The hand of a desktop robot arm needs its main body. Origin: middle of the wrist pivot; x forward, z up.

- Forearm end: 7 mm thick, 4.5 mm radius, hole 4.1 mm for an M4 pivot. It swings from 75° down to 15° up, seen at the arm's side, while the hand stays level.
- Levelling rod: M4 pivot at x = 12, z = 17, its eye starting 9.6 mm right of the middle.
- Servo, output down at x = 35.4: case 22.8 × 12.2 mm, centred at x = 30; tabs bear at z = −10.5, holes 27.8 mm apart.
- Two fingers turn on upright M3 screws at x = 14.5, 10 mm either side of the middle; their top faces are at z = −16.

The fingers hold 20 g at x = 57. The servo stalls at 0.18 N m. Pupils will bump it. The wrist pivot must not work loose. Make 100 a year.

Everything in the hand refers to one level plane, so the bracket is a shelf with a fork behind it, printed in PLA on the shelf's underside.

The shelf is 5 mm thick, from z = −10.5 to −15.5; that puts the servo's tabs on top and leaves 0.5 mm for a washer above each finger. It is 27 mm wide and runs to x = 50, beyond the front tab screw. The rear tab's screw is reached from below, so its head has a sunk slot 1.8 mm deep that keeps it clear of the finger roots.

The fork leaves 0.3 mm either side of the forearm. Its prongs are 5.5 mm thick with 3.4 mm pilot holes, in which a thread-forming M4 screw grips both; the forearm turns on it, and the tight threads resist loosening. A neck carries the rod's boss up to (12, 17), and the space behind it is cut away along the forearm's whole swing.

The part in build123d (millimetres):

```python
"""Gripper bracket. x and z run from the wrist pivot; y runs to the left from the forearm's left face, 3.5 mm left of the pivot's middle."""

from math import acos, atan2, cos, degrees, hypot, radians, sin, sqrt
from build123d import *

Y = Vector(0, 1, 0)
Z = Vector(0, 0, 1)
LOW = (Align.CENTER, Align.CENTER, Align.MIN)
CRANK = 35  # the cut for the forearm's swing is drawn round circles this far from the wrist
LEVEL_FRONT = (12, 17)  # x, z: wrist to the levelling rod's pivot
FORE_LIMITS = (-75, 15)
PLAY = 0.3  # between printed faces that pass each other
LEAD_IN = 0.4
EDGE = 0.6  # broken edge of a print
SOFT_EDGE = 0.8  # rounded edge of a print
PIVOT_D = 4.1  # drilled, for an M4 screw; with this play the gripper stays level within 3 degrees
M2_CLEAR = 2.4
M3_PIVOT = 3.1
TAB_PILOT = 1.6
WRIST_PILOT = 3.4
WINDOW_FIT = 0.4
PAN_HEAD = {2: (4.0, 1.6), 3: (5.6, 2.4), 4: (8, 3.1)}  # ISO 7045: diameter, height
SERVO_L, SERVO_W = 22.8, 12.2
SERVO_AXIS = 6.1  # from the nearer end of the case
SERVO_MID = SERVO_AXIS - SERVO_L / 2
TAB_PITCH = 27.8
TAB_X = (SERVO_MID - TAB_PITCH / 2, SERVO_MID + TAB_PITCH / 2)
FORE_Y = (-7, 0)
NOSE_R = 4.5
ROCKER_Y = (FORE_Y[0] - PLAY - 5, FORE_Y[0] - PLAY)
HAND_Y = sum(FORE_Y) / 2
PRONG_R, PRONG_T, PRONG_FRONT, HEEL = 5.5, 5.5, 7.5, 3
FORK_HALF = (FORE_Y[1] - FORE_Y[0]) / 2 + PLAY
PRONG_HALF = FORK_HALF + PRONG_T
NECK_HALF = 4.8
TOP_BOSS_Y = (ROCKER_Y[0], HAND_Y + NECK_HALF)
SHELF_TOP, SHELF_T, SHELF_L, SHELF_HALF, SHELF_NOSE = -10.5, 5, 50, 13.5, 8
SHELF_NOTCH = (2.5, 7)  # depth and width of the V in its nose
SHELF_UNDER = SHELF_TOP - SHELF_T
MODULE = 1.25
FINGER_TEETH, DRIVE_TEETH, DRIVEN_TEETH = 16, 17, 20
FINGER_X, FINGER_Y = 14.5, MODULE * FINGER_TEETH / 2
GEAR_X = FINGER_X + sqrt((MODULE * (DRIVE_TEETH + DRIVEN_TEETH) / 2) ** 2 - FINGER_Y**2)
TAB_SINK = 1.8  # the rear tab screw goes in from below, where a driver reaches it


def polar(r, angle):
    return r * cos(radians(angle)), r * sin(radians(angle))


def side(y):
    """The sketch plane at y, with x forward and z up. A positive extrusion runs to the right."""
    return Plane.XZ.offset(-y)


def bar_outline(*circles):
    """The outline drawn taut round circles (x, y, r), given anticlockwise."""
    spans = []
    for (x0, y0, r0), (x1, y1, r1) in zip(circles, circles[1:] + circles[:1]):
        out = degrees(atan2(y1 - y0, x1 - x0) - acos((r0 - r1) / hypot(x1 - x0, y1 - y0)))
        spans.append((Vector(x0, y0) + Vector(polar(r0, out)), Vector(x1, y1) + Vector(polar(r1, out))))
    with BuildSketch() as outline:
        with BuildLine():
            for (start, end), (following, _) in zip(spans, spans[1:] + spans[:1]):
                Line(start, end)
                TangentArc(end, following, tangent=end - start)
        make_face()
    return outline.sketch


def servo_window(mouth, depth):
    """Cuts the window for a servo's case, centred on the plane mouth and long along its x, with its lead-in."""
    length, width = SERVO_L + WINDOW_FIT, SERVO_W + WINDOW_FIT
    with BuildSketch(mouth) as window:
        Rectangle(length, width)
    with BuildSketch(mouth) as lead_in:
        Rectangle(length + 2 * LEAD_IN, width + 2 * LEAD_IN)
    extrude(window.sketch, amount=-depth, mode=Mode.SUBTRACT)
    extrude(lead_in.sketch, amount=-LEAD_IN, taper=45, mode=Mode.SUBTRACT)


def bore(start, way, length, d, lead_in=LEAD_IN):
    """Cuts a hole from start along way, with a lead-in at each end."""
    for point, inward in ((Vector(start), way), (Vector(start) + way * length, -way)):
        with Locations(Plane(point, z_dir=inward)):
            Cylinder(d / 2, length, align=LOW, mode=Mode.SUBTRACT)
            Cone(d / 2 + lead_in, d / 2, lead_in, align=LOW, mode=Mode.SUBTRACT)


def cross_bore(x, z, span, d):
    """Cuts a hole across the arm, between two y."""
    bore((x, span[0], z), Y, span[1] - span[0], d)


def rim(part, axis, *ends):
    """The outer edges of a part's first (0) or last (-1) faces along an axis."""
    levels = part.faces().filter_by(axis).group_by(axis)
    return [edge for end in ends for face in levels[end] for edge in face.outer_wire().edges()]


def soft_bar(outline, right, left):
    """An outline in x and z, drawn out between two y, with both rims rounded."""
    with BuildPart() as bar:
        extrude(side(left) * outline, amount=left - right)
        fillet(rim(bar, Axis.Y, 0, -1), SOFT_EDGE)
    return bar.part


swing = NOSE_R + 2 * PLAY
with BuildSketch() as prong:
    with BuildLine():
        Polyline((-PRONG_R, 0), (-PRONG_R, SHELF_UNDER + HEEL), (HEEL - PRONG_R, SHELF_UNDER), (PRONG_FRONT + HEEL, SHELF_UNDER), (PRONG_FRONT + HEEL, SHELF_TOP))
        RadiusArc((PRONG_FRONT + HEEL, SHELF_TOP), (PRONG_FRONT, SHELF_TOP + HEEL), HEEL)
        Line((PRONG_FRONT, SHELF_TOP + HEEL), (PRONG_FRONT, 0))
        RadiusArc((PRONG_FRONT, 0), (PRONG_FRONT - PRONG_R, PRONG_R), -PRONG_R)
        Line((PRONG_FRONT - PRONG_R, PRONG_R), (0, PRONG_R))
        RadiusArc((0, PRONG_R), (-PRONG_R, 0), -PRONG_R)
    make_face()
    fillet([v for v in vertices() if v.X < 0 and v.Y < -PRONG_R], HEEL)
with BuildPart() as bracket:
    # The fork for the forearm's nose
    extrude(side(HAND_Y) * prong.sketch, amount=PRONG_HALF, both=True)
    chamfer(rim(bracket, Axis.Y, 0, -1), EDGE)
    with BuildPart() as shelf:
        with BuildSketch(Plane.XY.offset(SHELF_UNDER)):
            with Locations((0, HAND_Y)):
                half = ((PRONG_FRONT - HEEL, PRONG_HALF - 2), (FINGER_X - 3, SHELF_HALF), (SHELF_L - SHELF_NOSE, SHELF_HALF), (SHELF_L, SHELF_HALF - SHELF_NOSE))
                Polygon(*[(x, -y) for x, y in half], *half[::-1], align=None)
            fillet([v for v in vertices() if v.X > PRONG_FRONT], 2)
            with Locations((SHELF_L, HAND_Y)):
                Polygon((-SHELF_NOTCH[0], 0), (0, -SHELF_NOTCH[1] / 2), (0, SHELF_NOTCH[1] / 2), align=None, mode=Mode.SUBTRACT)
        extrude(amount=SHELF_T)
        chamfer(rim(shelf, Axis.Z, 0, -1), LEAD_IN)
    # Neck and boss for the levelling rod
    neck = bar_outline((PRONG_FRONT - NOSE_R - 0.5, 1, NOSE_R), (*LEVEL_FRONT, PRONG_R))
    add(soft_bar(neck, HAND_Y - NECK_HALF, HAND_Y + NECK_HALF))
    with BuildSketch() as boss:
        with Locations(LEVEL_FRONT):
            Circle(PRONG_R)
    add(soft_bar(boss.sketch, TOP_BOSS_Y[0], HAND_Y))
    with BuildSketch(side(HAND_Y)):
        add(bar_outline((0, 0, swing), (*polar(CRANK, 180 + FORE_LIMITS[0]), swing + 1), (*polar(CRANK, 180 + FORE_LIMITS[1]), swing + 1.5)))
    extrude(amount=FORK_HALF, both=True, mode=Mode.SUBTRACT)
    cross_bore(*LEVEL_FRONT, TOP_BOSS_Y, PIVOT_D)
    cross_bore(0, 0, (HAND_Y + FORK_HALF, HAND_Y + PRONG_HALF), WRIST_PILOT)
    cross_bore(0, 0, (HAND_Y - PRONG_HALF, HAND_Y - FORK_HALF), WRIST_PILOT)
    servo_window(Plane((GEAR_X + SERVO_MID, HAND_Y, SHELF_TOP)), SHELF_T)
    with Locations((GEAR_X + TAB_X[1], HAND_Y, SHELF_TOP)):
        Hole(TAB_PILOT / 2, SHELF_T)
    with Locations((GEAR_X + TAB_X[0], HAND_Y, SHELF_TOP)):
        Hole(M2_CLEAR / 2, SHELF_T)
    with BuildSketch(Plane.XY.offset(SHELF_UNDER)):
        with Locations((GEAR_X + TAB_X[0] + 2, HAND_Y)):
            SlotCenterToCenter(4, PAN_HEAD[2][0] + WINDOW_FIT)
    extrude(amount=TAB_SINK, mode=Mode.SUBTRACT)
    for way in (-1, 1):
        bore((FINGER_X, HAND_Y + way * FINGER_Y, SHELF_UNDER), Z, SHELF_T, M3_PIVOT, PLAY)

result = bracket.part
```
